This spindle sets an air regulator's pressure: a hand knob turns it, and a keyed nut below compresses a spring. Heights count from the underside of the housing's roof, which is 4.5 mm thick with a 9.2 mm hole. Under the roof lies a thrust washer, 15 x 9.1 x 0.5 mm. The nut is 8 mm long with an M6 x 1 left-hand thread; it must travel 10 mm and pushes up with 340 N at the end, where an M3 x 6 screw and a 7 mm washer stop it. The knob's 6.9 mm square socket spans +4.5 to +11.4 mm and rises 3 mm in use, still driving. Above it a 1 mm locking plate, underside at +11.4 mm, slides sideways: its 2.8 mm slot must catch under the spindle, while its 4.4 mm hole must pass. The knob leaves room to +16 mm. 50,000 a year, greased.

The spring's 340 N goes up through the thread into a 12 mm collar, 1.5 mm thick, which bears on the thrust washer. The weakest section is level with the nut's top in its lowest place, where the stop screw's 2.5 mm pilot hole leaves about 13 mm² of the thread's core: 340 / 13 = 26 MPa in compression, easy for free-cutting brass. The part is turned from bar and its square milled.

Below the collar the spindle is 18 mm long, 8 for the nut and 10 for its travel. The end is tapped M3, 6.5 mm deep, for the stop screw.

A 9 mm journal runs in the roof. The 6.5 mm square on it is 7 mm tall, so 3.5 mm still drives when the knob is up. Above that, a 2.5 mm neck takes the locking plate's slot, and a 4 mm head holds the plate down yet passes its round hole.

The model, in OpenSCAD:

```openscad
// Adjusting screw. Z = 0 is the collar's underside, 2 mm below the underside of the housing's roof.

$fn = 96;

EDGE = 0.3;
THREAD_START = 0.7;
TAP_ROOM = 1.5;
// M6 left-hand
SPINDLE_D = 6;
SPINDLE_PITCH = 1;
COLLAR_D = 12;
COLLAR_H = 1.5;
JOURNAL_D = 9;
DRIVE_AF = 6.5;
DRIVE_FROM = 6;
DRIVE_TO = 13;
LOCK_NECK_D = 2.5;
LOCK_NECK_L = 2.5;
LOCK_HEAD_D = 4;
SPINDLE_TOP = 17.5;
NUT_H = 2.5;
NUT_SPIGOT_L = 5.5;
NUT_TRAVEL = 10;
STOP_THREAD = 3;
STOP_PITCH = 0.5;
STOP_TAPPED = 6.5;
SPINDLE_RELIEF = 2 * SPINDLE_PITCH;
SPINDLE_END = -NUT_H - NUT_SPIGOT_L - NUT_TRAVEL;
eps = 0.01;

r = SPINDLE_D / 2;
core = r - THREAD_START;
head = LOCK_HEAD_D / 2;
neck_top = DRIVE_TO + LOCK_NECK_L;

module turned_body() {
    rotate_extrude()
        polygon([
            // spindle
            [0, SPINDLE_END],
            [core, SPINDLE_END],
            [r, SPINDLE_END + THREAD_START],
            [r, -SPINDLE_RELIEF],
            [core, -SPINDLE_RELIEF],
            [core, 0],
            // collar and journal
            [COLLAR_D / 2, 0],
            [COLLAR_D / 2, COLLAR_H],
            [JOURNAL_D / 2, COLLAR_H],
            [JOURNAL_D / 2, DRIVE_TO],
            // lock neck and head
            [LOCK_NECK_D / 2, DRIVE_TO],
            [LOCK_NECK_D / 2, neck_top],
            [head, neck_top],
            [head, SPINDLE_TOP - EDGE],
            [head - EDGE, SPINDLE_TOP],
            [0, SPINDLE_TOP]
        ]);
}

// Everything around the square drive.
module drive_cutter() {
    translate([0, 0, DRIVE_FROM])
        linear_extrude(DRIVE_TO - DRIVE_FROM + eps)
            difference() {
                circle(JOURNAL_D);
                square(DRIVE_AF, center = true);
            }
}

// Tapped hole for the stop screw, with room for the tap.
module stop_hole() {
    translate([0, 0, SPINDLE_END - eps]) {
        cylinder(d = STOP_THREAD, h = STOP_TAPPED + eps);
        cylinder(d = STOP_THREAD - STOP_PITCH, h = STOP_TAPPED + TAP_ROOM + eps);
    }
}

difference() {
    turned_body();
    drive_cutter();
    stop_hole();
}
```
